The saw slides over the board on this part, and everything else stands on it. Datum: x runs back from the hinge bracket's front face, y from the blade's seat toward the motor, z up from the sole.

Bracket and depth strap turn on rivets with 4.5 mm tails, at y 3, z 12. Their outward faces are at x 0 and 225.5 and bear on this part. Blade and guard pass through the sole from x 29 to 215, from y −7.5 when square to y 24 at 45 degrees. A rib on the guard reaches y 32.5 between about x 96 and 148. A rip fence's bar, 12.7 x 2 mm, crosses at x 12.75 with its underside at z 3.5. The motor hangs 9.4 mm above the sole beyond y 60.

Users push with 150 N, and saws get dropped. The cost target is tight. 100,000 a year.

Drops and a tight cost target point to sheet steel: 2 mm DC01, drawn into a shallow tray, pierced and painted. The finished base measures 229.5 x 128 mm.

A rim all round stiffens it. It is 9 mm high, because the motor hangs at 9.4 mm. At both ends it rises to an ear with a 4.6 mm hole for the rivet's tail, so the rim itself carries the pivots and needs no brackets. Two long beads stiffen the floor under the motor.

The blade opening is 197 mm long and reaches from y −14.5 to 31, about 7 mm clear of the guard on both sides. It widens to y 36 where the guard's rib swings through. It is cut after drawing, so the draw can't distort it.

Both side rims have a slot of 13.5 x 2.5 mm for the fence. Near the motor-side one, a patch of floor is pressed up to z 3.5, level with the slots, as the bar's seat.

The model, in CadQuery:

```python
"""Base. Unlike the datum, x runs forward here, with the hinge bracket's front face at x 108; y and z are the same."""

import cadquery as cq

BASE_X, BASE_Y, BASE_T, BASE_BEND, BASE_CORNER, RIM = (-119.5, 110), (-33, 95), 2, 2.5, 10, 9
RIB_ROOM = [(27, 31, 4), (22, 36, 4), (-50, 36, 4), (-55, 31, 4)]  # the lower guard's stop rib passes here at full bevel and depth
BLADE_OPENING = [(-111, -14.5, 4), (86, -14.5, 4), (86, 31, 4), *RIB_ROOM, (-111, 31, 10)]
BEADS, FENCE_SLOT = (50, 80), (88.5, 102, 3.5, 6)  # the slots take a rip fence's bar of 12.7 x 2
PIVOT = (3, 12)
TAIL_D = 4.5


def outline(corners):
    """Sketches a polygon; a third number rounds that corner."""
    sketch = cq.Sketch().polygon([c[:2] for c in [*corners, corners[0]]])
    for x, y, r in (c for c in corners if len(c) == 3):
        sketch = sketch.reset().vertices(cq.selectors.NearestToPointSelector((x, y, 0))).fillet(r)
    return sketch.reset()


def oblong(x0, x1, y0, y1, *r):
    return [(x0, y0, *r), (x1, y0, *r), (x1, y1, *r), (x0, y1, *r)]


def slab(corners, z0, z1, lean=0):
    """Extrudes a polygon from z0 to z1, with a draft of lean."""
    return cq.Workplane("XY", origin=(0, 0, z0)).placeSketch(outline(corners)).extrude(z1 - z0, taper=lean)


def base_form(wall, top):
    """The drawn tray, less a wall, up to the height top."""
    (x0, x1), (y0, y1) = BASE_X, BASE_Y
    tray = (
        slab(oblong(x0 + wall, x1 - wall, y0 + wall, y1 - wall, BASE_CORNER - wall), wall, top)
        .faces("<Z")
        .edges()
        .fillet(BASE_BEND + BASE_T - wall)
    )
    for y in BEADS:
        tray = tray.cut(slab(oblong(-98, 62, y - 4.5, y + 4.5, 4.4), wall, wall + 1.5, 55))
    # seat of the rip fence, level with the slots' floor
    return tray.cut(slab(oblong(74, 100, 64, 82, 8), wall, wall + FENCE_SLOT[2] - BASE_T, 55))


def make_base():
    y, z = PIVOT
    base = base_form(0, 20).cut(base_form(BASE_T, 20))

    # the rim rises to an ear at each end
    above_rim = outline([(-40, RIM), (y - 13, RIM, 3), (y - 6, z + 7, 6), (y + 6, z + 7, 6), (y + 13, RIM, 3), (100, RIM), (100, 30), (-40, 30)])
    base = base.cut(cq.Workplane("YZ").placeSketch(above_rim).extrude(130, both=True))
    base = base.cut(cq.Workplane("YZ").center(*PIVOT).circle(TAIL_D / 2 + 0.05).extrude(130, both=True))

    base = base.cut(slab(BLADE_OPENING, -1, 3))

    slot = outline(oblong(*FENCE_SLOT, 1))
    base = base.cut(cq.Workplane("XZ").placeSketch(slot).extrude(40))
    return base.cut(cq.Workplane("XZ", origin=(0, BASE_Y[1], 0)).placeSketch(slot).extrude(5))


result = make_base()
```
